This housing holds the two bearings of a robot's drive wheel. Measure from the outer face of the wheel carrier's web, positive toward the wheel. The web is 16 mm thick with a 52 mm bore; a reducer's spigot fills the bore's inner 3 mm. Four M5 screws on a 66 mm circle pass through housing and web into the reducer. The shaft sets two 6004 bearings (42 x 12 mm) at −6 to +6 and +16 to +28, with a 10 mm spacer between their inner rings, and a 42 x 7 mm lip seal at +29 to +36. The wheel's hub begins at +38, inside a dish 140 mm across. The tyre, centred at +42, presses up with about 280 N. Each robot has two: 1,200 a year.

Tyre load lands outside both bearings: the outer one carries 280 x 42/22 = 535 N, the inner one 255 N the other way. Aluminium 6061-T6 takes that easily, and every face is round, so the part is turned.

- A 51.96 mm spigot, 10 mm long, centres it in the web and stops short of the reducer.
- The flange is 78 mm across and 8 mm thick, with four 5.5 mm holes drilled in a jig.
- The barrel is 54 mm outside, which leaves 6 mm of wall round the outer bearing and seal.
- A 10 mm rib between the seats matches the inner spacer, so the outer rings locate the shaft both ways.

The rib means that each seat is bored from its own end, in two chuckings; the second must be trued to the first seat. The seats are 42.01 mm: the outer rings stand still and can slip in, while the turning inner rings are the tight ones.

The model, in FreeCAD:

```python
"""Bearing housing. Its z points toward the wheel from the spigot's inner end, so the web's outer face is at z = 10.

Stations, such as WEB_X and HOUSING_END, are distances from the robot's middle plane; the web's outer face is at 166.
"""

import math
import FreeCAD as App
import Part
from FreeCAD import Vector

PLAY = 0.04
SEAT_OVER = 0.01
WEB_X = 150
WEB_T = 16
WEB_BORE = 52
WEB_OUT = WEB_X + WEB_T
HOUSING_X, HOUSING_FLANGE, HOUSING_END, HOUSING_PCD = 156, 8, 202, 66
WHEEL_BEARING = (20, 42, 12, 27)
WHEEL_BEARING_XS = (160, 182)
CLEAR = {3: 3.4, 4: 4.5, 5: 5.5, 6: 6.6, 8: 9}
Z = Vector(0, 0, 1)


def ring_of(d, count, start=45):
    return [(d / 2 * math.cos(a), d / 2 * math.sin(a)) for a in (math.radians(start + 360 * k / count) for k in range(count))]


def broken(profile):
    """A turned profile (radius, z) with the chamfers that its third sizes ask for."""
    points = []
    for before, p, after in zip(profile[-1:] + profile[:-1], profile, profile[1:] + profile[:1]):
        towards = lambda q: tuple(a + (b - a) * p[2] / math.dist(p[:2], q[:2]) for a, b in zip(p[:2], q[:2]))
        points += [towards(before), towards(after)] if len(p) > 2 else [p]
    return points


def turn(profile):
    points = [Vector(r, 0, z) for r, z in broken(profile)]
    face = Part.Face(Part.makePolygon(points + points[:1]))
    return face.revolve(Vector(0, 0, 0), Z, 360)


def shifted(profile, start):
    """A profile given by stations, moved so that start is its z = 0."""
    return [(r, z - start, *chamfer_) for r, z, *chamfer_ in profile]


SEAT_R, RIB_XS = (WHEEL_BEARING[1] + SEAT_OVER) / 2, (WHEEL_BEARING_XS[0] + WHEEL_BEARING[2], WHEEL_BEARING_XS[1])
BEARING_HOUSING = shifted([(SEAT_R, HOUSING_X, 0.7), ((WEB_BORE - PLAY) / 2, HOUSING_X, 0.7), ((WEB_BORE - PLAY) / 2, WEB_OUT), (39, WEB_OUT, 0.5), (39, WEB_OUT + HOUSING_FLANGE, 0.5), (27, WEB_OUT + HOUSING_FLANGE), (27, HOUSING_END, 1),
                           (SEAT_R, HOUSING_END, 0.7), (SEAT_R, RIB_XS[1]), (SEAT_R - 2.5, RIB_XS[1]), (SEAT_R - 2.5, RIB_XS[0]), (SEAT_R, RIB_XS[0])], HOUSING_X)
HOUSING_HOLES = [Part.makeCylinder(CLEAR[5] / 2, HOUSING_FLANGE, Vector(*p, WEB_OUT - HOUSING_X), Z) for p in ring_of(HOUSING_PCD, 4)]

housing = turn(BEARING_HOUSING)
for hole in HOUSING_HOLES:
    housing = housing.cut(hole)

result = housing
Part.show(result)
```
